A spraying drone lands on two skids of aluminium tube. Their four open ends need something that protects roofs from scratches and keeps the machine from sliding.

- The tube is 25 mm outside with a 3 mm wall, cut square. Its axis must ride 20 mm above the ground.
- The first 150 mm of tube are free.
- Each end carries 150 N at rest, and 450 N in a hard landing.
- It must stay on when dragged, yet be replaceable by hand without adhesive.
- Sun, water, mild detergent, frost.
- 480 a year.

This is a rubber cap that grips the tube by stretch alone. The bore is 24 mm on a 25 mm tube, about 4 per cent of stretch, over a depth of 32 mm. That holds without glue and still comes off by hand.

The outside radius is 20 mm, so the cap touches the ground when the tube's axis is 20 mm up. It is round, so it works at any angle and needs no lining up. The closed end is 6 mm thick against the tube's sharp edge, with a 6 mm radius outside so that it rides over roof edges.

Three grooves, 1.8 mm deep, leave ribs round the outside for grip. The open end tapers, so that it doesn't catch and peel back when dragged.

EPDM stands sun, water and detergent. The cap is compression-moulded: two halves part along the axis, and a core forms the bore.

The part in CadQuery (millimetres):

```python
"""Foot. A ribbed cap; the skid's end lies at z = 0."""

import cadquery as cq

SKID_Z = 20
LEG_D = 25
FOOT_L = 38
FOOT_END = 6
FOOT_BORE = LEG_D - 1

r, bore = SKID_Z, FOOT_BORE / 2
ribs = [p for z in (8, 15, 22) for p in ((r, z - 1.5), (r - 1.8, z - 0.7), (r - 1.8, z + 0.7), (r, z + 1.5))]

result = (
    cq.Workplane("XZ")
    .moveTo(0, -FOOT_END)
    .lineTo(r - 6, -FOOT_END)
    .tangentArcPoint((6, 6))
    .polyline(
        [*ribs, (r, 27), (bore + 2.5, FOOT_L - FOOT_END), (bore, FOOT_L - FOOT_END), (bore, 0), (0, 0)],
        includeCurrent=True,
    )
    .close()
    .revolve(360, (0, 0, 0), (0, 1, 0))
)
```
